We need the rollers that carry a 38.5 kg model excavator on its track chains: 22 in each machine, 2,200 a year.

Measure from the middle of the roller's axle. The axle is a fixed stainless pin of 3.9 mm between two guards, whose inner faces stand 11 mm to each side. The chain's two rails pass 9.7 mm below the axis, and their outer faces are 8.1 mm to each side. The chain's pins stick out to 9 mm each side, with their tops 11.75 mm below the axis. The next roller's axis is 28.7 mm away, and other parts start 12.8 mm above. Only at the roller next to the sprocket does one come closer: the lower edge of the motor mount, 11.3 mm above the axis and 3.5 mm toward the sprocket.

The roller must also keep the chain from wandering sideways when the machine turns. Over an edge, one roller can take 204 N. Sand and damp soil get everywhere, and nobody will oil it.

The roller must carry 204 N, guide the chain and run dry on a stainless pin. Brass does that without a separate bush, so I turn it from C360 bar.

The bore is 4 mm, which leaves 0.1 mm on the axle. Over the full 21.6 mm length the pressure is 204 / (3.9 × 21.6) = 2.4 MPa. That length leaves 0.2 mm to each guard.

The waist is 19.36 mm in diameter, so it just clears the rails when the axle is at its nominal height. It is 16.8 mm wide, 0.3 mm more than the rails on each side. A flange at each end guides the chain.

The flanges stand only 1.7 mm proud. They have to pass over the ends of the chain's pins, and this leaves about 0.37 mm. Their outer edges have 0.5 mm chamfers.

The model, in CadQuery:

```python
"""Bottom roller."""

import cadquery as cq

PIN_HEIGHT = 8
RAIL = 3.3
LINK_OUT = 8.1
ROLLER_Z = 21
BOTTOM_AXLE = 4
ROLLER_WIDTH = 21.6
ROLLER_RADIUS = ROLLER_Z - PIN_HEIGHT - RAIL - 0.02
radius = ROLLER_RADIUS
bore = BOTTOM_AXLE

flange = radius + 1.7
groove = (
    cq.Workplane("XY")
    .circle(flange + 1)
    .circle(radius)
    .extrude(LINK_OUT + 0.3, both=True)
)
roller = (
    cq.Workplane("XY")
    .cylinder(ROLLER_WIDTH, flange)
    .edges("%CIRCLE")
    .chamfer(0.5)
    .faces(">Z")
    .workplane(origin=(0, 0, 0))
    .hole(bore)
    .cut(groove)
)

result = roller
```
